Background: a toy robot's right arm is a hollow shell in two halves, and this is the back one. It must close the arm, take the screws and complete the shoulder pivot. x is to the figure's left, y backward, z up from the floor under its centre, in mm.

- The front half meets it at y = 0; its outline and 2.2 wall there are supplied, and the back should look like the front.
- The front half's posts, 5.4 across, end at x/z/y −61.5/149/−4 and −68.6/117.5/−6. They take 2.6 × 8 screws with 4.9 heads.
- A tongue 0.95 wide and 1.2 high stands along the front half's inner rim.
- The shoulder axis passes x −44.55, z 140 and rises 10 degrees outward. The torso's wall is 2.2 thick with a 12.25 bore, split at y = 0.
- A 6 mm square on the front half passes through the pivot's end wall, 2.8 thick, and carries a click wheel beyond it, which holds the arm where it is set.
- 90 N on the arm; 100,000 a year.

All screws come from behind, so this half holds the wells and the front of the arm stays clean. It is moulded in ABS, drawn straight back, with 2.2 mm walls to match its partner.

Each well is 5.6 mm wide, so a 4.9 mm head and its driver pass. The tubes reach forward past the parting to the posts and end in a cup that takes the post's tip 1.2 mm deep. The tongue locates the halves and meets side loads first, with 0.1 mm to spare in its rebate. The cups only guide the posts in: they leave them 0.15 mm all round, as much as the 2.9 mm holes leave the screws, so alone they would not take side loads off the screws. A floor of 1.8 mm under the head leaves 6.2 mm of thread in the post.

A rebate, a little wider and deeper than the tongue, runs along the inner rim.

The shoulder carries the other half of the 12 mm journal and its flange of 8.1 mm radius, with two ribs behind it. Its end wall has a notch 6.25 mm wide that closes over the square's root with 0.25 mm to spare, so the square's torque stays in the front half.

The part in build123d (millimetres):

```python
"""Right arm rear."""

import math
from functools import cache
from itertools import accumulate
from build123d import *

WALL = 2.2
SLOPE = math.tan(math.radians(1.5))  # draft of the skins
RIB_DRAFT = 0.8
RIB_SLOPE = math.tan(math.radians(RIB_DRAFT))
CONE = math.tan(math.radians(4))  # ring faces that lie along the pull lean by this
PLAY = 0.25
LIP_H, LIP_W = 1.2, 0.95
POST_R = 2.7
WELL_R = 2.8
WELL_WALL = 1.4
WELL_FLOOR = 1.8
CUP = 1.2
JOURNAL_R, JOURNAL_BORE_R, COLLAR, FLANGE_R, FLANGE_T, STUB = 6, 3.9, 7.2, 8.1, 1.8, 6
JOURNAL_END = 2.8  # the wall that closes a journal, and holds the root of the click wheel's square
NOTCH_DISH = 1  # depth of the cone that dishes that wall on a rear shell
SHOULDER_X = 44.55
SHOULDER_Z = 140
SHOULDER_TILT = 10
GUARD = [
    (50.4, 124.7, 0.86), (54.6, 126.6, 0.88), (61, 133.2, 0.9), (68, 140.7, 0.9), (75, 148.2, 0.9), (81, 154.3, 0.8),
    (82.6, 157.8, 0.7), (80.8, 161.2, 0.64), (74.7, 164.6, 0.6), (64.4, 166.4, 0.58), (52.6, 163.5, 0.58), (45.5, 159.4, 0.62),
    (43, 155.4, 0.7), (43.7, 149.5, 0.78), (45.3, 140.4, 0.85), (46.8, 131.8, 0.88), (47.7, 127.2, 0.88),
]
GUARD_CROWN, GUARD_DEPTH = (60.5, 142), 18
GUARD_STUDS, STUD_R = [(51.8, 136.6), (58.8, 144.6), (66.5, 152.2), (74.2, 159.4)], 2.2
UPPER_ARM = [
    (55, 120.4, 0.7), (66, 123, 0.6), (75, 130, 0.6), (76.8, 137.4, 0.6), (73, 145.6, 0.6),
    (66, 150, 0.6), (56, 142, 0.6), (51.8, 129, 0.75), (52, 123.4, 0.75),
]
FOREARM_X, CUFF_Z, CUFF_R, CUFF_TUBE, KNOB_R = 68.6, 97.4, 17.5, 4.2, 6
FOREARM = [(17.4, 96), (18.9, 103), (19.6, 111), (19.2, 121), (17.7, 131), (15.4, 140), (12, 148)]  # radius, z
ELBOW_Z, ELBOW_TILT = 135.4, 32
PANEL_LINE, PANEL_LINE_W, PANEL_LINE_DEPTH = [(62.2, 134), (63.4, 114.5), (73.5, 110.5), (73.8, 99)], 1.6, 0.95
FIN_X, FIN_Z, FIN_R, FIN_T = 83.2, 121, 12.6, 6.8
FIST_X, FIST_Z, FIST_SQUEEZE = 65.2, 92.6, 0.76
SHIELD = [(0, 77.6), (8, 79.2), (15.4, 84.4), (19.4, 91.4), (20.4, 97.6)]  # radius, z
KNUCKLE_Z, KNUCKLE_SIZE = 94.2, (10.6, 17, 17.6)
FINGERS = [(13.8, 0.8, 5.6), (11.5, 5.2, 4.6), (8.7, 8.8, 3.8), (5.4, 11.6, 2.8)]  # radius, depth, crown
ARM_SCREWS = [(61.5, 149, -4), (68.6, 117.5, -6)]
FORWARD = (0, -1, 0)
SHOULDER = Plane((SHOULDER_X, 0, SHOULDER_Z), Vector(0, 0, -1).rotate(Axis.Y, -SHOULDER_TILT), FORWARD)
THRUST = 0.35  # between a flange and its wall


def polygon(*points):
    return Face(Wire.make_polygon(points))


def curved(points):
    """The face between a smooth curve of (radius, height) and the axis."""
    with BuildSketch() as sketch:
        with BuildLine():
            Spline(*points)
            Polyline(points[-1], *[(0, p[1]) for p in (points[-1], points[0]) if p[0]], points[0])
        make_face()
    return sketch.face()


def peg(x, z, radius, tip, root, slope=RIB_SLOPE):
    """A round pin along y, of that radius at its tip and thicker toward its root."""
    length, seat = abs(root - tip), Plane((x, tip, z), (1, 0, 0), (0, root - tip, 0))
    return Solid.make_cone(radius, radius + slope * length, length, seat) if slope else Solid.make_cylinder(radius, length, seat)


def rib(x, z, width, height, tip, root, frame=Plane.XZ, slope=RIB_SLOPE):
    """A block along y, of that size at its tip and thicker toward its root; x and z lie in frame."""
    more = 2 * slope * abs(root - tip)
    ends = [frame * Pos(x, z, -y) * Wire.make_rect(width + d, height + d) for y, d in ((tip, 0), (root, more))]
    return Solid.make_loft(ends, ruled=True)


def turned(profile, frame=Plane.XZ, arc=180):
    """A (radius, height) face turned about the frame's y axis; 180 degrees give the front half."""
    return Solid.revolve(frame * profile, arc, Axis(frame.origin, -frame.y_dir))


def upright(x):
    return Plane((x, 0, 0), (1, 0, 0), FORWARD)


def squeezed(body, x=1.0, y=1.0):
    """A turned body made oval; its flat faces stay true planes."""
    faces = body.scale((x, y, 1), about=(0, 0, 0)).faces()
    return Solid(Shell([Face(face.outer_wire()) if face.is_planar else face for face in faces]))


def behind(body):
    return body.mirror(Plane.XZ)


def bun(x, z, radius, crown, y=0.0, shank=0.0):
    """Half a spheroid that looks forward from y, on a drafted shank."""
    with BuildPart() as body:
        with BuildSketch(Plane(origin=(x, y, z))):
            with BuildLine():
                Bezier((0, -crown), (radius, -crown), (radius, 0), weights=[1, math.sqrt(0.5), 1])  # a quarter of an ellipse
                Polyline((radius, 0), *([(radius + shank * SLOPE, shank)] if shank else []), (0, shank), (0, -crown))
            make_face()
        revolve(axis=Axis((x, y, z), (0, 1, 0)))
    return body.solid()


def skin_y(body, x, z):
    """Where the front of a body lies at x, z."""
    return min(point.Y for point, _ in body.find_intersection_points(Axis((x, 0, z), FORWARD)))


def stud(body, x, z):
    return bun(x, z, STUD_R, 1.9, skin_y(body, x, z) + 0.4, shank=4.5)


def off_parting(edges):
    return ShapeList(edge for edge in edges if edge.bounding_box().min.Y < -0.1)


def inward(ring):
    """For each corner of an anticlockwise outline, the step that moves both its sides in by 1."""
    steps = []
    for a, b, c in zip(ring[-1:] + ring[:-1], ring, ring[1:] + ring[:1]):
        before, after = ((q - p).normalized().cross(Vector(0, 1, 0)) for p, q in ((a, b), (b, c)))
        steps.append((before + after) / (1 + before.dot(after)))
    return steps


def softened(ring, passes):
    for _ in range(passes):
        ring = [(a + b * 2 + c) / 4 for a, b, c in zip(ring[-1:] + ring[:-1], ring, ring[1:] + ring[:1])]
    return ring


def pillow(points, crown, depth, wall=0.0, base=0.0, flat=0.08, soften=2):
    """A cushion that rises from an outline of (x, z, fullness) to a small flat at its crown.
    Fullness 0.55 is an ellipse, 0.9 nearly square. With wall: the room inside it."""
    rim, top = [Vector(x, -base, z) for x, z, _ in points], Vector(crown[0], -base, crown[1])
    along = [0, *accumulate((b - a).length for a, b in zip(rim, rim[1:] + rim[:1]))]
    ways, rise = inward(rim), Vector(0, base + wall - depth, 0)
    rim = [point + way * wall for point, way in zip(rim, ways)]
    cheek = [point + (way * SLOPE * rise.length + rise) * full for point, way, (*_, full) in zip(rim, ways, points)]
    brow = softened([top + (point - top) * (flat + full * (1 - flat)) + rise for point, (*_, full) in zip(rim, points)], soften)
    cap = softened([top + (point - top) * flat + rise for point in rim], 3 * soften)
    sections = []
    for t in (k / 8 for k in range(9)):
        ring = [a * (1 - t) ** 3 + (b * (1 - t) + c * t) * 3 * t * (1 - t) + d * t**3 for a, b, c, d in zip(rim, cheek, brow, cap)]
        sections.append(Wire([Edge.make_spline(ring, periodic=True, parameters=along)]))
    return Solid.make_loft(sections)


def lips(room, groove=False, keep=lambda point: True):
    """Tongues along the rim of a front shell, or the rebates that take them in the rear shell."""
    rim = room.faces().filter_by(Plane.XZ).sort_by(Axis.Y)[-1]
    near, far, more, height = (-0.6, LIP_W + 0.16, 0.3, LIP_H + 0.15) if groove else (0.06, LIP_W + 0.06, 0, LIP_H)
    strips = []
    for edge in rim.outer_wire().edges():
        runs = [[]]
        for length in range(3, round(edge.length) - 2):
            runs[-1].append(length) if keep(edge @ (length / edge.length)) else runs.append([])
        for run in (r for r in runs if len(r) > 4):
            spots = [length / edge.length for length in (run[0] - more, *run[1:-1], run[-1] + more)]
            out = [(edge % spot).cross(Vector(0, 1, 0)) for spot in spots]
            side = -1 if rim.is_inside(edge @ spots[1] + out[1] * 0.3) else 1
            inner, outer = ([edge @ spot + way * side * d for spot, way in zip(spots, out)] for d in (near, far))
            sides = [Edge.make_spline(inner), Edge.make_line(inner[-1], outer[-1]), Edge.make_spline(outer), Edge.make_line(outer[0], inner[0])]
            strips.append(Solid.extrude(Face(Wire(sides)), (0, height, 0)))
    return strips


def clear_of(spots, distance):
    return lambda point: all(math.dist((point.X, point.Z), spot[:2]) > distance for spot in spots)


def wells(screws, root=45):
    """The rear shell's tubes round the screws; root = 0 gives only what stands beyond the parting."""
    return [peg(x, z, WELL_R + WELL_WALL, y - CUP, root) for x, z, y in screws if y - CUP < root]


def well_holes(screws):
    """For each screw: the cup that takes the post, the hole for the shank and the well for head and driver."""
    holes = []
    for x, z, y in screws:
        holes += [peg(x, z, POST_R + 0.15, y, y - CUP - 1), peg(x, z, 1.45, y - 0.5, y + 3, 0), peg(x, z, WELL_R, y + WELL_FLOOR, 45)]
    return holes


def journal(frame, bearing, shoulder, drum=0.0):
    """Half of a limb's pivot: thrust collar, journal and retaining flange."""
    neck, end = -bearing - THRUST, -bearing - THRUST - FLANGE_T - drum
    lean = (FLANGE_R - JOURNAL_R) * CONE
    profile = [
        (0, 3), (shoulder, 3), (shoulder, PLAY + lean), (JOURNAL_R, PLAY), (JOURNAL_R, neck),
        (FLANGE_R, neck - lean), (FLANGE_R, neck - FLANGE_T + 2 * lean),
    ]
    if drum:
        profile += [(JOURNAL_R, neck - FLANGE_T + lean), (JOURNAL_R, end + 2 * lean)]
    return turned(polygon(*profile, (0, end)), frame)


def journal_floor(bearing, drum=0.0):
    """Where the inside of a journal's end wall lies from the bearing face."""
    return JOURNAL_END - bearing - THRUST - FLANGE_T - drum


def stub_notch(frame, bearing, drum=0.0):
    """The gap in the end wall of a rear shell's journal that closes over the square's root, and the dish round it on whose rim the mould parts."""
    end = journal_floor(bearing, drum) - JOURNAL_END
    gap = rib(0, end + JOURNAL_END / 2, STUB + PLAY, JOURNAL_END + 1, (STUB + PLAY) / 2, -1, frame)
    return [gap, behind(turned(polygon((0, end), (JOURNAL_R, end), (0, end + NOTCH_DISH)), frame))]


def journal_bore(frame, bearing, reach, drum=0.0):
    floor = journal_floor(bearing, drum)
    return turned(polygon((0, floor), (JOURNAL_BORE_R, floor + 0.3), (JOURNAL_BORE_R, reach), (0, reach + 0.3)), frame)


def pivot_ribs(frame):
    """Two ribs inside a limb, which carry its pivot's bending into the shell."""
    return [rib(side * (COLLAR - 0.6), 6, 1.3, 12, -1.6, -40, frame) for side in (1, -1)]


@cache
def guard(wall=0.0):
    return pillow(GUARD, GUARD_CROWN, GUARD_DEPTH, wall)


def upper_arm(wall=0.0):
    return pillow(UPPER_ARM, (65, 134), 11.4, wall, flat=0.15)


def forearm(wall=0.0):
    tilt = math.radians(ELBOW_TILT)
    with BuildPart() as body:
        add(turned(curved([(r - wall, z) for r, z in FOREARM]), upright(FOREARM_X)))
        split(bisect_by=Plane((FOREARM_X, 0, ELBOW_Z - wall * 1.25), z_dir=(-math.sin(tilt), -2 * SLOPE, math.cos(tilt))), keep=Keep.BOTTOM)
        if not wall:
            fillet(off_parting(body.faces().sort_by(Axis.Z)[-1].edges()), 3.4)
    return body.solid()


def cuff(wall=0.0):
    tube, lean = CUFF_TUBE - wall, CUFF_R * CONE / 2
    with BuildSketch() as profile:
        with BuildLine():
            rim = CenterArc((CUFF_R, CUFF_Z), tube, -84, 168)
            Polyline(rim @ 1, (0, CUFF_Z + tube + lean), (0, CUFF_Z - tube - lean), rim @ 0)
        make_face()
    return turned(profile.face(), upright(FOREARM_X))


def hand(wall=0.0):
    """The back of the fist: a shield over its outer half."""
    shield = curved([(r - wall * share, z + wall * math.sqrt(1 - share**2)) for (r, z), share in zip(SHIELD, (0, 0.35, 0.75, 0.96, 1))])
    with BuildPart() as body:
        add(squeezed(turned(shield, upright(FIST_X - 0.8)), y=FIST_SQUEEZE))
        split(bisect_by=Plane((FIST_X + 2.4, 0, 0), z_dir=(1, 2 * SLOPE, 0)), keep=Keep.TOP)
    return body.solid()


def knuckles():
    """The band that ends the shield toward the fingers."""
    half_w, depth, half_h = KNUCKLE_SIZE
    with BuildPart() as band:
        with BuildSketch(mode=Mode.PRIVATE) as profile:
            Ellipse(half_h, half_w)
            split(bisect_by=Plane.YZ)
        add(squeezed(turned(profile.face(), Plane((FIST_X + 1.2, 0, KNUCKLE_Z), (0, 0, -1), FORWARD)), y=depth / half_h))
        split(bisect_by=Plane((FIST_X, 0, 0), z_dir=(1, 2 * SLOPE, 0)), keep=Keep.TOP)
        fillet(off_parting(band.faces().sort_by(Axis.X)[0].edges()), 0.9)
    return band.solid()


def panel_line():
    """The V groove that jogs down the front of the forearm."""
    barrel = turned(curved(FOREARM), upright(FOREARM_X))
    with BuildLine(Plane.XZ) as line:
        FilletPolyline(*PANEL_LINE, radius=2.2)
    sections = []
    for spot in (k / 40 for k in range(41)):
        at, across = line.line @ spot, (line.line % spot).cross(Vector(FORWARD)) * PANEL_LINE_W
        floor = at + Vector(0, skin_y(barrel, at.X, at.Z) + PANEL_LINE_DEPTH, 0)
        mouth = floor + Vector(FORWARD) * 2 * PANEL_LINE_DEPTH
        sections.append(Wire.make_polygon([floor, mouth + across, mouth - across]))
    return Solid.make_loft(sections)


@cache
def arm_skin():
    groove = panel_line()
    with BuildPart() as skin:
        add(forearm())
        add(groove, mode=Mode.SUBTRACT)
        add(upper_arm())
        add(guard())
        add([stud(guard(), x, z) for x, z in GUARD_STUDS])
        add(bun(FIN_X, FIN_Z, FIN_R, FIN_T))
        add(cuff())
        add([bun(FOREARM_X + side * (CUFF_R + 0.4), CUFF_Z, KNOB_R, 4.6) for side in (1, -1)])
        add(Pos(FOREARM_X - 1, -CUFF_R, CUFF_Z) * squeezed(bun(0, 0, KNOB_R - 0.2, KNOB_R - 0.2, shank=5.5), x=0.72))
        add(hand())
        add(knuckles())
        add([bun(FIST_X + 1.4, FIST_Z, radius, crown, -depth, depth) for radius, depth, crown in FINGERS])
        add(journal(SHOULDER, WALL, COLLAR))
    return skin.solid()


@cache
def arm_room():
    with BuildPart() as room:
        add(forearm(WALL))
        add(upper_arm(WALL))
        add(guard(WALL))
        add(bun(FIN_X, FIN_Z, FIN_R - WALL - 0.4, FIN_T - WALL))
        add(cuff(WALL))
        add(hand(WALL + 0.2))
        add(bun(FIST_X + 1.4, FIST_Z, FINGERS[0][0] - WALL - 0.2, 11.4))
    return room.solid()


def arm_lips(groove):
    return lips(arm_room(), groove, clear_of([(SHOULDER_X + 3, SHOULDER_Z)], 7))


@cache
def make_left_arm_rear():
    with BuildPart() as room:
        add(behind(arm_room()))
        add([*wells(ARM_SCREWS), *map(behind, pivot_ribs(SHOULDER))], mode=Mode.SUBTRACT)
    with BuildPart() as shell:
        add(behind(arm_skin()))
        add(room, mode=Mode.SUBTRACT)
        add(wells(ARM_SCREWS, 0))
        add(arm_lips(True), mode=Mode.SUBTRACT)
        add([behind(journal_bore(SHOULDER, WALL, 5)), *well_holes(ARM_SCREWS)], mode=Mode.SUBTRACT)
        add(stub_notch(SHOULDER, WALL), mode=Mode.SUBTRACT)
    return shell.part


@cache
def make_right_arm_rear():
    return mirror(make_left_arm_rear(), Plane.YZ)


result = make_right_arm_rear()
```
